A satellite aerial must stand above a robot's mast with a free view of the sky. The mast ends in a 4 mm aluminium cap plate with a 20 mm cable hole; its top face, at the hole's centre, is the datum. The casing of the camera head nearby rises to 27 mm above it, and the aerial's base should clear that by at least 10.

The aerial has a flat base with an M16 × 1.5 thread 13 deep, and two 3 mm leads side by side, 6.6 across, come out of its middle. A hand may catch it with 200 N, 20 above its base. It works outdoors, and 60 are made a year.

What's needed is a spacer, a thread and a cable passage on one axis, so the stem is turned in one piece from 6061-T6, which can be welded to the cap.

Its body is 36 in diameter and 42 high, which lifts the aerial's base 15 above the camera head. At the bottom it overlaps the 20 mm hole by 8 all round and leaves an outer edge for the weld. At the top it gives the aerial a broad shoulder to tighten against.

The M16 end stands 12 above the shoulder, 1 less than the aerial's thread is deep, so the base seats before the thread bottoms. An undercut of 13.6 lets it screw right down. An 8 mm bore passes both leads. At the undercut the hand's 4 N m gives 4,000 / 217 mm³ = 18 MPa, which is low.

CAD program (FreeCAD, mm):

```python
"""Aerial stem."""

import FreeCAD as App
import Part
from FreeCAD import Vector

AERIAL_STEM = [(8, 0), (36, 0, 0.5), (36, 42, 1), (13.6, 42), (13.6, 45), (16, 45), (16, 54, 1), (8, 54)]


def corners(section):
    """A turned section as points on the XZ plane, with its chamfers."""
    points, plain = [], [Vector(d / 2, 0, z) for d, z, *_ in section]
    for k, (_, _, *edge) in enumerate(section):
        here, sides = plain[k], (plain[k - 1], plain[(k + 1) % len(plain)])
        points += [here + (side - here).normalize() * edge[0] for side in sides] if edge else [here]
    return points


def turn(section):
    points = corners(section)
    profile = Part.Face(Part.makePolygon(points + [points[0]]))
    return profile.revolve(Vector(0, 0, 0), Vector(0, 0, 1), 360)


def make_aerial_stem():
    return turn(AERIAL_STEM)


result = make_aerial_stem()
Part.show(result)
```
